- The low wall panel of a cleanroom air shower, through which 573 m³/h of chamber air returns to a blower. It carries the prefilter and comes off to change it.
- Datum: the floor, at the panel's mid-length.
- Floor pins: two, 4 mm thick and 6 high, 500 mm each side of the middle, 8 mm behind the visible face.
- Steel jambs lie 15 mm behind the face. They hold two M5 threads, 653 mm each side and 548 mm up.
- Door stops limit the length to 1380 mm.
- Above, a nozzle panel 1176 mm wide starts 538 mm up. It stays on when this one comes off.
- Prefilter, behind the panel: 860 x 325 mm with a closed rim of 15, its middle 271 mm up. The rails that hold it are parts of their own, welded to the panel's back.
- People in overshoes pass close by; it is wiped with 70% isopropanol.
- One per shower, 300 a year.

Two screws should free this panel, so its lower edge only stands on the floor, over the pins, and its upper edge is screwed. It is a tray of 1 mm stainless 304, 1376 x 534 x 15 mm, whose walls stiffen it and reach back to the jambs.

- **Grille:** 1932 holes of 6.5 mm in staggered rows, 12 mm apart along a row. They cover 828.5 x 290 mm and so stay inside the filter's open 830 x 295. Their area is 1932 x 33.2 mm² = 0.064 m², so the air enters at 0.159 / 0.064 = 2.5 m/s.
- **Process:** a turret punch makes all these holes with one standard round tool, where a laser would have to pierce and cut each. A brake folds the walls.
- **Pin holes:** 5 mm for the 4 mm pins, which leaves play to tilt the panel out.
- **Tabs:** two, 30 mm wide, rise 24 mm from the rear of the upper edge. They stand beside the nozzle panel, so their screws can be reached with it in place. Notches relieve their bends.

CAD program (CadQuery, mm):

```python
"""Return panel. The staggered field is a pattern of bands, each of two rows of holes.

The origin is the middle of the visible face, 267 above the floor; x runs along the panel, y up, z back to the jambs.
PLENUM_Z, RETURN_Z and GRILLE_Z count from a level BASE_H below the floor.
"""

import cadquery as cq

BASE_H = 55
PAN_R = 2
CORNER_GAP = 0.2
T = 1
PANEL_L = 1376
PANEL_D = 15
PANEL_GAP = 4
NOZZLE_PANEL_H = 990
PLENUM_Z = 1088
RETURN_H = PLENUM_Z - NOZZLE_PANEL_H / 2 - PANEL_GAP - BASE_H
RETURN_Z = BASE_H + RETURN_H / 2
GRILLE_Z, GRILLE_HOLE = 326, 6.5
GRILLE_PITCH, GRILLE_COUNT = (12, 10.5), (69, 28)
TAB_Y, TAB_W, TAB_H, TAB_HOLE = 653, 30, 24, 14
PIN_Y, PIN_IN = 500, 8  # the floor's pins, which locate the lower edge: from the middle, and behind the visible face
CLEAR = {3: 3.4, 4: 4.5, 5: 5.5, 6: 6.6, 8: 9}


def pan(length, width, depth, t, r=PAN_R, gap=CORNER_GAP):
    """A floor on z = 0 with four walls folded up. In a closed corner one wall laps the other's edge."""
    bend = r + t
    part = cq.Workplane("XY").box(length - 2 * bend, width - 2 * bend, t, centered=(True, True, False))
    for turn, run, reach in ((0, length, width / 2), (90, width, length / 2)):
        lapped = run < 2 * reach
        wall = (
            cq.Workplane("YZ")
            .moveTo(reach - bend - t, 0)
            .lineTo(reach - bend, 0)
            .tangentArcPoint((bend, bend))
            .lineTo(reach, depth)
            .lineTo(reach - t, depth)
            .lineTo(reach - t, bend)
            .tangentArcPoint((-r, -r))
            .lineTo(reach - bend - t, t)
            .close()
            .extrude(run / 2 - bend, both=True)
        )
        closing = cq.Workplane("XY", origin=(0, reach - t / 2, bend)).box(
            run - (2 * (t + gap) if lapped else 0), t, depth - bend, centered=(True, True, False)
        )
        wall = wall.union(closing)
        for angle in (turn, turn + 180):
            part = part.union(wall.rotate((0, 0, 0), (0, 0, 1), angle))
    return part


def wall_panel(high, way):
    """A pan with two pin holes in the edge toward way * y."""
    pins = (
        cq.Workplane("XZ", origin=(0, way * high / 2, PIN_IN))
        .pushPoints([(-PIN_Y, 0), (PIN_Y, 0)])
        .circle(5 / 2)
        .extrude(way * T)
    )
    return pan(PANEL_L, high, PANEL_D, T).cut(pins)


(across, rise), (columns, rows) = GRILLE_PITCH, GRILLE_COUNT
middle = GRILLE_Z - RETURN_Z
edge = RETURN_H / 2
bend = PAN_R + T

part = wall_panel(RETURN_H, -1)
for x in (-TAB_Y, TAB_Y):  # screw tabs, with bend reliefs
    relief = cq.Workplane("XY", origin=(x, edge, PANEL_D)).box(TAB_W + 3 * T, 2 * T, 2 * (PAN_R + 2 * T))
    tab = (
        cq.Workplane("YZ", origin=(x, 0, 0))
        .moveTo(edge + TAB_H, PANEL_D)
        .lineTo(edge - T + bend, PANEL_D)
        .tangentArcPoint((-bend, -bend))
        .lineTo(edge - T, PANEL_D / 2)
        .lineTo(edge, PANEL_D / 2)
        .lineTo(edge, PANEL_D - bend)
        .tangentArcPoint((PAN_R, PAN_R))
        .lineTo(edge + TAB_H, PANEL_D - T)
        .close()
        .extrude(TAB_W / 2, both=True)
    )
    screw = cq.Workplane("XY", origin=(x, edge + TAB_HOLE, PANEL_D)).circle(CLEAR[6] / 2).extrude(-T)
    part = part.cut(relief).union(tab).cut(screw)

for side in (-1, 1):  # lower and upper row of each band
    holes = (
        cq.Workplane("XY", origin=(side * across / 4, middle + side * rise / 2, 0))
        .rarray(across, 2 * rise, columns, rows // 2)
        .cylinder(4 * T, GRILLE_HOLE / 2, combine=False)
    )
    part = part.cut(holes)

result = part
```
